- Closes the battery bay in the underside of a children's robot.
- Datum: the middle of the opening, z = 0 at the underside, upward positive. The table is only 3 mm below, so nothing may stand out.
- Opening: 93.8 x 28.8 mm, corners 3 mm, with a ledge at z = 4.2 round a bay that is 71.6 x 22.1 mm there.
- Threaded inserts at x = ±42, y = 0. Screws M2.5, head 5 mm across and 2.1 high, with a 4.8 mm retaining washer above the cover.
- The battery (160 g) ends at z = 5.5. A foam pad, 60 x 16 x 5 mm when free, must hold it without rattle.
- EN IEC 62115: opened only with a tool, and the screws stay in the cover.
- 20,000 a year.

The cover is a shallow ABS tray, 4.2 mm deep, so that its rim rests on the ledge while its outside lies level with the underside. It is 92.8 x 27.8 mm at the ledge, which leaves 0.5 mm all round for easy fitting.

The skin is 2 mm thick. That leaves 3.5 mm between it and the battery, and the 5 mm pad is squeezed by 1.5 mm. The rim is about 1.6 mm thick and stiffens the long sides, which have no screws of their own.

At each end a land 8.4 mm wide is left solid round the screw. The head lies in a 5.4 mm well, 2.6 mm deep, so it is 0.5 mm below the surface. Under it is a 1.6 mm floor with a 2.9 mm hole, which the 4.8 mm washer can't pass: the screw stays with the cover.

The model, in build123d:

```python
"""Battery cover."""

import math
from build123d import *

DRAFT = 1
RIB_DRAFT = 0.6
SMALL = dict(pilot=1.75, boss=4.8, recess=4.95, clear=2.5, well=5.0, floor=1.6, grip=4.9)  # tapping screw 2.2 x 6.5
SPIGOT = 0.8  # a boss enters its mating well by this
M25_CLEAR, M25_WELL = 2.9, 5.4
BASE_Z = 3
DOOR = (93, 28)
DOOR_SCREW = 42
DOOR_SEAT = 7.2
DOOR_WELL = SMALL | {"well": M25_WELL, "clear": M25_CLEAR}
UP = (Align.CENTER, Align.CENTER, Align.MIN)


def lean(high, draft=DRAFT):
    return abs(high) * math.tan(math.radians(draft))


def both(points):
    """The points and their mirror images across x = 0."""
    return [(s * x, *rest) for x, *rest in points for s in (1, -1)]


def pegs(points, d, root, tip, draft=DRAFT, mode=Mode.ADD):
    """Round features along z: d across at the tip, drafted toward the root."""
    radii = (d / 2 + lean(root - tip, draft), d / 2)[:: 1 if root < tip else -1]
    with Locations(*[(x, y, min(root, tip)) for x, y in points]):
        Cone(*radii, abs(tip - root), align=UP, mode=mode) if draft else Cylinder(d / 2, abs(tip - root), align=UP, mode=mode)


def bores(points, d, mouth, end, draft=0):
    pegs(points, d, mouth, end, draft, Mode.SUBTRACT)


def blocks(boxes, root, tip, r=0, draft=DRAFT, mode=Mode.ADD):
    """Walls, ribs and pads along z: (x0, x1, y0, y1) at the tip, drafted toward the root."""
    made = []
    for x0, x1, y0, y1 in boxes:
        with BuildPart() as block:
            for z, more in ((root, lean(root - tip, draft)), (tip, 0)):
                with BuildSketch(Plane(((x0 + x1) / 2, (y0 + y1) / 2, z))):
                    size = abs(x1 - x0) + 2 * more, abs(y1 - y0) + 2 * more
                    RectangleRounded(*size, r + more) if r else Rectangle(*size)
            loft(ruled=True)
        made.append(block.part)
    add(made, mode=mode)


def pockets(boxes, mouth, end, r=0, draft=DRAFT):
    blocks(boxes, mouth, end, r, draft, Mode.SUBTRACT)


def wells(points, screw, mouth, tip, spigot=SPIGOT):
    """Each well's bore, its screw hole, and the recess that takes the mating boss."""
    way = math.copysign(1, mouth - tip)
    bores(points, screw["well"], mouth, tip + way * (spigot + screw["floor"]), RIB_DRAFT)
    bores(points, screw["clear"], mouth, tip - way)
    if spigot:
        bores(points, screw["recess"], tip - way, tip + way * spigot)
        bores(points, screw["recess"], tip, tip + way * 0.3, 45)


def around(size, at, more=0):
    return at[0] - size[0] / 2 - more, at[0] + size[0] / 2 + more, at[1] - size[1] / 2 - more, at[1] + size[1] / 2 + more


screws, seat = both([(DOOR_SCREW, 0)]), DOOR_SEAT - BASE_Z
with BuildPart() as cover:
    blocks([around(DOOR, (0, 0), -0.1)], 0, seat, 3)
    pockets([around((2 * DOOR_SCREW - 9, DOOR[1] - 3.4), (0, 0))], seat, 2, 1.5)
    pockets([(s * (DOOR_SCREW - 6), s * (DOOR[0] / 2 - 1.7), t * 4.2, t * (DOOR[1] / 2 - 1.7)) for s in (1, -1) for t in (1, -1)], seat, 2, 1.5)
    wells(screws, DOOR_WELL, 0, seat, 0)

result = cover.part
```
